Behind the calf of an electronic prosthetic leg, a charging puck clings by magnet and charges the battery without contacts. Design the housing it clings to.

It holds a flat coil of 30 mm outside, 12 mm inside and 2 mm thickness, and in the coil's middle a magnet 10 mm across and 3 mm thick. Both are glued in from behind. Coil and puck should be no more than 2 mm apart. The housing closes a 30 mm service window in a flat seat on the aluminium frame, and comes off for service. The seat has two M3 screw holes, 20 mm above and below the window's centre. The shin cover leaves an opening 41 mm wide and 69 mm high round it, and you may stand 6 mm off the seat. The wearer finds the spot by feel, often in the dark. Rain reaches it; the frame behind the window has drains, and the boards in it are sealed. 1,500 a year.

A magnetic field has to pass through and rain must not corrode it, so the housing is plastic: a shallow moulded PC-ABS lid. It has no gasket, so some rain can creep in under its rim. The frame's drains let that out, and the joints between the coil and its leads are covered with silicone.

Its front wall is 1.4 mm, which keeps coil and puck close. The lid is 4.6 mm high, so 3.2 mm remain inside for the 3 mm magnet. The round part is 36 mm across and covers the window by 3 mm all round. Two ears of 10.5 mm carry the screws, which makes it 50.5 mm high and lets it pass the cover's opening.

Countersunk M3 screws sit in 8.4 mm bosses; these clear the coil by 0.8 mm and leave nothing for the puck to ride on. The side walls have 2 degrees of draft, and the front edge is rounded to 1 mm.

A 27 mm ring and a 4 mm dimple, each 0.3 mm deep, tell the fingers where the puck belongs.

The part in build123d (millimetres):

```python
"""Charging receiver. A ring and a dimple mark where the puck sits."""

from math import radians, sqrt, tan
from build123d import *

DRAFT = 2
LID_BOSS_D = 8.4
DOWN = (0, 0, -1)
M3 = (3, 0.5)
RECEIVER_D, RECEIVER_EAR_D, RECEIVER_SCREW_Y, RECEIVER_HEIGHT, RECEIVER_WALL = 36, 10.5, 20, 4.6, 1.4
RECEIVER_SCREWS = [(0, -RECEIVER_SCREW_Y), (0, RECEIVER_SCREW_Y)]
RECEIVER_MARKS = (27, 4, 0.3)


def turned(*points, mode=Mode.ADD):
    """Revolves an outline of (radius, z) about z. A third number is the radius of an arc that leads to that point."""
    with BuildSketch(Plane.XZ) as outline:
        with BuildLine():
            for a, b in zip(points, points[1:] + points[:1]):
                RadiusArc(a[:2], b[:2], b[2]) if len(b) > 2 else Line(a[:2], b)
        make_face()
    revolve(outline.sketch, Axis.Z, mode=mode)


def stud(at, along, d, length, draft=0.0):
    """A round solid from a point; with draft it narrows toward its far end."""
    place = Plane(at, z_dir=along)
    return Solid.make_cone(d / 2, d / 2 - length * tan(radians(draft)), length, place) if draft else Solid.make_cylinder(d / 2, length, place)


def drilled(at, along, d, depth, point=0):
    """A hole, full size to its depth; it ends flat, or in a drill's point of this angle."""
    add(stud(at, along, d, depth), mode=Mode.SUBTRACT)
    if point:
        end = Vector(at) + Vector(along).normalized() * depth
        add(Solid.make_cone(d / 2, 0, d / 2 / tan(radians(point / 2)), Plane(end, z_dir=along)), mode=Mode.SUBTRACT)


def countersunk(at, along, d, depth):
    """A clearance hole and seat for an ISO 10642 screw."""
    drilled(at, along, d + 0.4, depth)
    add(Solid.make_cone(1.12 * d + 2, 0, 1.12 * d + 2, Plane(Vector(at) - Vector(along) * 2, z_dir=along)), mode=Mode.SUBTRACT)


def lobed(d, lobe_d, lobes, grow=0.0):
    """A circle drawn out along y to one or two smaller ones."""
    r, small = d / 2 + grow, lobe_d / 2 + grow
    with BuildSketch() as outline:
        Circle(r)
        for y in lobes:
            s = (r - small) / y
            c = sqrt(1 - s * s)
            corners = [(-r * c, r * s), (r * c, r * s), (small * c, y + small * s), (-small * c, y + small * s)]
            Polygon(*corners[::1 if y > 0 else -1], align=None)
            with Locations((0, y)):
                Circle(small)
    return outline.sketch.face()


def tapered(outline, z0, z1, draft, grow=0.0):
    """A solid from z0 to z1 that narrows by the draft; outline(grow) gives its face."""
    ends = outline(grow).moved(Pos(0, 0, z0)), outline(grow - abs(z1 - z0) * tan(radians(draft))).moved(Pos(0, 0, z1))
    return Solid.make_loft([end.outer_wire() for end in ends], ruled=True)


def receiver_outline(grow):
    return lobed(RECEIVER_D, RECEIVER_EAR_D, [-RECEIVER_SCREW_Y, RECEIVER_SCREW_Y], grow)


def lid_room(outline, height, wall, screws):
    """The hollow of a moulded lid, round the bosses of its two screws."""
    return tapered(outline, -1, height - wall, DRAFT, -wall).cut(*(stud((*at, height), DOWN, LID_BOSS_D, height + 2, DRAFT) for at in screws))


def make_lid(outline, height, wall, screws):
    with BuildPart() as lid:
        add(tapered(outline, 0, height, DRAFT))
        fillet(lid.edges().group_by(Axis.Z)[-1], 1)
        add(lid_room(outline, height, wall, screws), mode=Mode.SUBTRACT)
        for at in screws:
            countersunk((*at, height), DOWN, M3[0], height)
    return lid.part


(ring, dimple, deep), top = RECEIVER_MARKS, RECEIVER_HEIGHT
with BuildPart() as receiver:
    add(make_lid(receiver_outline, top, RECEIVER_WALL, RECEIVER_SCREWS))
    turned((ring / 2 - 2 * deep, top), (ring / 2, top - deep), (ring / 2 + 2 * deep, top), mode=Mode.SUBTRACT)
    add(stud((0, 0, top), DOWN, dimple, deep, 45), mode=Mode.SUBTRACT)

result = receiver.part
```
